On the robot's left shoulder sits a housing for the side camera, a lamp, a microphone and a positioning antenna. Datum: the shoulder plate's top face, the hull's outer face, and the camera's axis, which looks left, 25 mm above the plate.

- Plate: 4 mm steel, reaching 89 mm out and 101 mm ahead, with its front outer corner cut off. Between the hood and the handle rail it ends 76 mm behind. Inboard it is bent up the hull, 32 mm high, from 50 mm behind to 16 mm ahead. M4 thread 54 mm behind and 20 mm out; clearance hole for an M4 from below 38 mm ahead and 63 mm out.
- Camera: M22 thread, 41 mm flange, 32 mm deep. Lamp: M12. Microphone: 6 mm.
- Leads: through a port in the hull, 20 mm behind and 19 mm up.
- Antenna foot: 46 mm in diameter, three screws on a 35 mm circle, 74 mm behind, 55 mm out and 68 mm up; its cable goes down inside.
- Hood: its side is 3.5 mm out and leans in by 1°; it lifts out past the pod.
- Handle rail: its inner side lies about 59 mm out. It slopes up rearward from 4 mm below the plate's top face, 81 mm behind, to 20.6 mm above, 119.4 mm behind, and there steps up to 28 mm.
- Handle rib: 4 mm steel, on edge on the plate, 66 to 72 mm out. It runs from the rail into the housing and ends 23 mm ahead. It is 18 mm high under the housing's rear wall, 19 mm from 105 to 72 mm behind, and falls to 5 mm at its end.

Sun, rain, branches. 3,000 a year.

This is a hollow shape, open below and towards the hull, with many fixing points, so it is moulded, in ASA coloured right through, which keeps its colour in the sun. Walls are 3 mm, and 2.3 mm round the screw's well.

The shell's skirt hangs 4 mm over the plate's front and outer edges, so rain drips off outside them. Between the hood and the rail the shell reaches up to 43 mm behind the plate, and is open to the track below. One M4 goes in from above through a deep well and pulls the shell onto the plate. The other comes from below into a heat-set insert in a 10 mm boss, out of sight. The well is open on top and can't drain, so without a plug rain would stand about 60 mm deep round its screw. A soft silicone plug, 11 mm across with a thin head, is pressed into its 10.5 mm mouth once the screw is tight, and pulls out again to reach the screw.

Camera, lamp and microphone sit in a row on the one steep outer face, so that a single side core can form their holes. Above this face the shell slopes back. A 45 mm round brow stands out there, which gives the camera's flange a flat seat. It ends flush with that seat, so it doesn't shelter the lens from sun or rain.

A tapered column rises to the antenna's seat, with three screw posts under it and a 16 mm hole for the cable. The inner side is open, so that the leads reach the hull. Its edge follows the hood 1.6 to 1.9 mm off, and the rear heel is cut to lie 0.5 mm over the handle rail and 1 mm over the rib. Beside the rail the rear wall stays open, 6 mm wide and 25 mm high. Spray and some rain get in, so the leads' joints and the backs of camera, lamp and microphone must be sealed.

The hood is widest at its foot, which has to pass the pod's top inner edge when the hood is lifted. An edge only about 1 mm off the fitted hood would leave 0.3 mm there. Moulded and welded parts vary by more, so the hood could jam or scrape. The shell's whole inner edge, up the rear wall too, therefore stands 0.7 mm further out. The foot passes it by 1.6 mm at the start and by 1 mm at the top. The edge still leans in towards the hood by 0.6°, because an upright one would leave the mould's core no draft as it draws down.

The model, in CadQuery:

```python
"""Left pod. +x is forward, +y is left and +z is up; the brief's datum lies at x = 102, y = 142, z = 284."""

import math
import cadquery as cq

CLEAR = {3: 3.4, 4: 4.5, 5: 5.5, 6: 6.6, 8: 9}  # clearance holes for metric screws
SHOULDER_Z = 280
SHOULDER_T = 4
SHOULDER_TOP = SHOULDER_Z + SHOULDER_T
PANEL_THREAD = 22
WALL = 3
DRAFT = 1
HOOD_Y = 145.5
POD_FOOT, POD_REAR, POD_EDGE_R = 280, -17, 5
POD_FACE = ((102, 236, 309), 90, DRAFT)
POD_FACETS = [POD_FACE, ((35, 236, 309), 97, DRAFT), ((153, 236, 309), 33.5, DRAFT), ((210, 150, 309), 0, DRAFT), ((POD_REAR, 215, 309), 180, DRAFT),
              ((POD_REAR, 192, 309), 215, DRAFT), ((60, 149, 351), 90, 80), ((100, 236, 326), 90, 42), ((153, 236, 326), 41, 45), ((150, 149, 351), 40, 76),
              ((POD_REAR, 215, 324), 180, 45), ((0, 120, 0), -90, 0), ((0, 0, 260), 0, -90)]
POD_HEEL, POD_HEEL_Y = [(22, POD_FOOT), (POD_REAR, 305)], 194
POD_CAMERA, POD_LAMP, POD_MIC = (0, PANEL_THREAD), (36, 12), (54, 6)  # behind the camera's middle, hole
POD_WELL, POD_BOSS = (48, 162), (140, 205)
MAST = (28, 197)
MAST_D = 46
MAST_Z = 352
MAST_SCREWS = (35, 3, 0)


def side(y):
    """The plane at y, sketched in x and z; its normal is -y."""
    return cq.Workplane("XZ", origin=(0, y, 0))


def front(x):
    """The plane at x, sketched in y and z; its normal is +x."""
    return cq.Workplane("YZ", origin=(x, 0, 0))


def level(z):
    return cq.Workplane("XY", origin=(0, 0, z))


def facet(point, turn, rise):
    """The plane through point with that normal; its x runs level."""
    t, r = math.radians(turn), math.radians(rise)
    normal = (math.cos(r) * math.cos(t), math.cos(r) * math.sin(t), math.sin(r))
    return cq.Workplane(cq.Plane(point, (-math.sin(t), math.cos(t), 0), normal))


def beyond(plane):
    """A block that fills the space on the outer side of plane."""
    return plane.rect(3000, 3000).extrude(3000)


def on_circle(d, count, first=0, centre=(0, 0)):
    return [(centre[0] + d / 2 * math.cos(a), centre[1] + d / 2 * math.sin(a)) for a in (math.radians(first + 360 * k / count) for k in range(count))]


def faceted(facets, radius, inset):
    """The convex body inside the facets with edges of that radius, moved in by inset."""
    body = cq.Workplane("XY").box(1200, 1200, 1200)
    for one in facets:
        body = body.cut(beyond(facet(*one).workplane(offset=-radius)))
    hollow = body.solids().val().shell([], radius - inset)
    skin = max(hollow.Shells(), key=lambda shell: shell.Area())
    return cq.Workplane(obj=cq.Solid.makeSolid(skin))


def under(z):
    """The plane at z that looks down; its y runs against the product's."""
    return cq.Workplane(cq.Plane((0, 0, z), (1, 0, 0), (0, 0, -1)))


def cones(plane, d, length, at=((0, 0),), draft=0.5):
    """Round posts or cores that start on plane at diameter d and widen by draft."""
    post = cq.Solid.makeCone(d / 2, d / 2 + length * math.tan(math.radians(draft)), length)
    return plane.pushPoints(at).eachpoint(lambda loc: post.moved(loc), True)


BOSS_D, INSERT = 10, (5, 6)


def pod_skin(inset):
    brow = facet(*POD_FACE).workplane(offset=-inset).circle(45 / 2 - inset).extrude(-16)
    return (
        faceted(POD_FACETS, POD_EDGE_R, inset)
        .union(cones(under(MAST_Z - inset), MAST_D - 2 * inset, 24, [(MAST[0], -MAST[1])], DRAFT))
        .union(brow)  # brow round the camera's seat, flush with the face
        .cut(cones(level(SHOULDER_TOP + WALL - inset), 9 + inset * 1.5, 80, [POD_WELL], 0.7))  # a silicone plug closes its mouth
    )


def pod_under():
    # the hood's foot, at HOOD_Y, passes the top inner edge by 1 mm when it is lifted
    rest = (
        front(-100)
        .polyline([(60, 200), (300, 200), (300, POD_FOOT), (HOOD_Y + 1.8, POD_FOOT), (HOOD_Y + 0.5, 400), (60, 400)])
        .close()
        .extrude(400)
    )
    heel = (
        side(POD_HEEL_Y - 2)
        .polyline([*POD_HEEL, (-100, POD_HEEL[1][1]), (-100, 270), (POD_HEEL[0][0], 270)])
        .close()
        .extrude(-108)
        .intersect(beyond(facet((0, POD_HEEL_Y, POD_FOOT), 90, -2)))
    )
    return rest.union(heel)


def make_left_pod():
    mast_screws = on_circle(*MAST_SCREWS, MAST)
    inner = pod_skin(WALL)
    pod = (
        pod_skin(0)
        .cut(inner)
        .cut(pod_under())
        .union(cones(level(SHOULDER_TOP), BOSS_D, 70, [POD_BOSS]).intersect(pod_skin(WALL / 2)))
        .cut(cones(level(SHOULDER_TOP), INSERT[0], 70, [POD_BOSS], -0.5).intersect(inner))
        .union(cones(level(MAST_Z - 8), 5, 6, mast_screws))
        .cut(cones(level(MAST_Z - 8), 2.3, 8, mast_screws, -0.5))
        .cut(level(MAST_Z).pushPoints([MAST]).circle(16 / 2).extrude(-WALL))
        .cut(level(0).pushPoints([POD_WELL]).circle(CLEAR[4] / 2).extrude(400))
    )
    for behind, d in (POD_CAMERA, POD_LAMP, POD_MIC):
        seat = facet(*POD_FACE).workplane(offset=-WALL - 1)
        pod = pod.cut(seat.pushPoints([(behind, 0)]).circle((d + 0.2) / 2).extrude(60))
    return pod


result = make_left_pod()
```
